Three of these hold two plastic plates 78 mm apart in a pneumatic gripper, and a slider with 6.6 mm bores runs along them for 15 mm. That makes 600 a year. Taking the lower plate's inner face as zero, the seats reach down to -3 mm and up to 83 mm. They are 6.4 mm across, with 118° drilled floors round a 4.2 mm hole. An M4 countersunk screw enters through each plate and reaches 7.2 mm into the post; its first 1.6 mm there may lack full thread. Held level, the gripper puts 125 N mm of bending on each post end and about 20 N along the most loaded post. The air is dry, and the slider's track gets no regular oiling.

The slider needs a smooth, rust-free track, so I use bright stainless 303 bar, which also cuts and taps well. At 6.35 mm as drawn it leaves 0.25 mm of play in the slider and needs no grinding.

The length is 3 + 78 + 5 = 86 mm. Both ends are coned at 118° down to 4.4 mm, like the floors of the seats, so that they centre there. The cone bears on about 16 mm².

Each end is tapped M4, 9 mm deep. The first 2 mm is opened to 4.2 mm, because the screw's run-out would otherwise jam before the head seats. That leaves 5.2 mm of screw in the thread.

Beside the thread the second moment is about 67 mm⁴, so the bending stress is 125 × 3.2 / 67 = 6 MPa; the 20 N along the post adds about 1 MPa.

The model, in OpenSCAD:

```openscad
// Post. z = 0 is its lower end, 3 mm below the lower plate's inner face; the flange is the lower plate, the palm the upper one.

$fn = 96;
eps = 0.01;

M4 = 4;
DRILL_POINT = 118;
POST_D = 6.35;
POST_SPAN = 78;  // flange to palm
FLANGE_SEAT = 3;  // so far a post enters
PALM_SEAT = 5;
POST_L = FLANGE_SEAT + POST_SPAN + PALM_SEAT;
POST_THREAD = 9;  // depth of the M4 threads
POST_DRILL_D = 3.3;  // tap holes
POST_DRILL = 12.5;
POST_MOUTH_D = 4.2;
POST_RELIEF = 2;  // depth of the plain mouths, which take the run-out of the screws' threads
POST_NOSE_D = 4.4;  // the ends are coned like the drilled floors of their seats: they centre there, and bear on 16 mm2

// Of a drill.
function point_length(d) = d / 2 / tan(DRILL_POINT / 2);

module blank() {
    cone = point_length(POST_D - POST_NOSE_D);
    rotate_extrude()
        polygon([
            [0, 0],
            [POST_NOSE_D / 2, 0],
            [POST_D / 2, cone],
            [POST_D / 2, POST_L - cone],
            [POST_NOSE_D / 2, POST_L],
            [0, POST_L]
        ]);
}

// Goes down from its mouth at z = 0.
module tap_hole() {
    tip = point_length(POST_DRILL_D);
    rotate_extrude()
        polygon([
            [0, eps],
            [0, -POST_DRILL],
            [POST_DRILL_D / 2, tip - POST_DRILL],
            [POST_DRILL_D / 2, -POST_THREAD],
            [M4 / 2, -POST_THREAD],
            [M4 / 2, -POST_RELIEF],
            [POST_MOUTH_D / 2, -POST_RELIEF],
            [POST_MOUTH_D / 2, eps]
        ]);
}

difference() {
    blank();
    translate([0, 0, POST_L]) tap_hole();
    rotate([180, 0, 0]) tap_hole();
}
```
